Two spindle modules are drawn together by hand with a pin spanner, and this nut does it. It turns on a neck of 45.8 mm diameter and 26 mm length that stands on a flat case. Measured back from the neck's end face, a track of 41 mm diameter runs from 14.5 to 19 mm. A bought snap ring for 46 mm bores, 1.5 mm thick, floats in it and must hold the nut, yet let it come off for service. The other module has an M50 x 1 outside thread, 10 mm long, and bears on the neck's end. Allow for a pull of 6 kN. A cover on the case begins 29.5 mm from the nut's axis. The hall is dry, but the nut is handled often. Yearly need: 300.

The nut is turned from C45 tube and nickel-plated against handling. At 54 mm diameter it passes the cover with 2.5 mm to spare.

Its mouth has 5.8 mm of M50 x 1 thread. At 6 kN the flanks see about 6,000 / 470 mm² = 13 MPa. The inner step lies 10 mm deep, so that with the nut drawn tight it is still 0.5 mm behind the neck's end. The modules therefore meet face to face.

Behind the step, a 46 mm bore guides the nut on the neck, and a 47.2 mm groove takes the snap ring. A cone at the rear closes the ring as the nut is pushed on. Four slots, 4 mm wide, reach the groove, so the ring can be pressed in to free the nut. The groove's wall then bears about 80 MPa.

Eight blind holes of 5 mm take the spanner, so one is always within reach.

The part in CadQuery (millimetres):

```python
"""Union nut. z = 0 is its mouth."""

from math import radians, tan
import cadquery as cq

RING_PLAY = 0.05
EDGE = 0.5
NUT_BORE, NECK_L = 46, 26
NUT_D = 54
NUT_L = 31.5
NUT_Y = -32.5
NUT_FLOAT = 3
THREAD_D = 50
THREAD_L = 5.8
THREAD_RELIEF_D = 50.3
NUT_RESERVE = 0.5
NUT_STEP = -NUT_Y + NUT_FLOAT - NECK_L + NUT_RESERVE
SPANNER_HOLES, SPANNER_D, SPANNER_DEEP, SPANNER_AT = 8, 5, 1.6, 13
SLOTS, SLOT_W, SLOT_L = 4, 4, 7.5  # through them the snap ring is pushed in to free the nut
NUT_CONE_D, NUT_CONE_L = 50.6, 4  # closes the snap ring as the nut goes on
RING_D = 47.2
RING_T = 1.5
RING_Y = -8.5


r, bore, thread, relief = NUT_D / 2, NUT_BORE / 2, THREAD_D / 2, THREAD_RELIEF_D / 2
groove = RING_Y - NUT_Y
nut = (
    cq.Workplane("XZ")
    .polyline([
        (thread + 0.2, 0), (r - EDGE, 0), (r, EDGE), (r, NUT_L - EDGE), (r - EDGE, NUT_L), (NUT_CONE_D / 2, NUT_L), (bore, NUT_L - NUT_CONE_L),
        (bore, groove + RING_T + RING_PLAY), (RING_D / 2, groove + RING_T + RING_PLAY), (RING_D / 2, groove - RING_PLAY), (bore, groove - RING_PLAY),
        (bore, NUT_STEP), (relief, NUT_STEP), (relief, THREAD_L), (thread, THREAD_L), (thread, 0.2)])
    .close()
    .revolve(360, (0, 0, 0), (0, 1, 0))
)

floor = r - SPANNER_DEEP
tip = floor - SPANNER_D / 2 * tan(radians(90 - 118 / 2))
spanner_hole = (
    cq.Workplane("XZ", origin=(0, 0, SPANNER_AT))
    .polyline([(r + 1, 0), (r + 1, SPANNER_D / 2), (floor, SPANNER_D / 2), (tip, 0)])
    .close()
    .revolve(360, (0, 0, 0), (1, 0, 0))
)
for k in range(SPANNER_HOLES):
    nut = nut.cut(spanner_hole.rotate((0, 0, 0), (0, 0, 1), k * 360 / SPANNER_HOLES))

slot = (
    cq.Workplane(cq.Plane(origin=(0, 0, NUT_L), xDir=(0, 0, 1), normal=(1, 0, 0)))
    .slot2D(2 * SLOT_L, SLOT_W)
    .extrude(NUT_D)
)
for k in range(SLOTS):
    nut = nut.cut(slot.rotate((0, 0, 0), (0, 0, 1), k * 360 / SLOTS))

result = nut
```
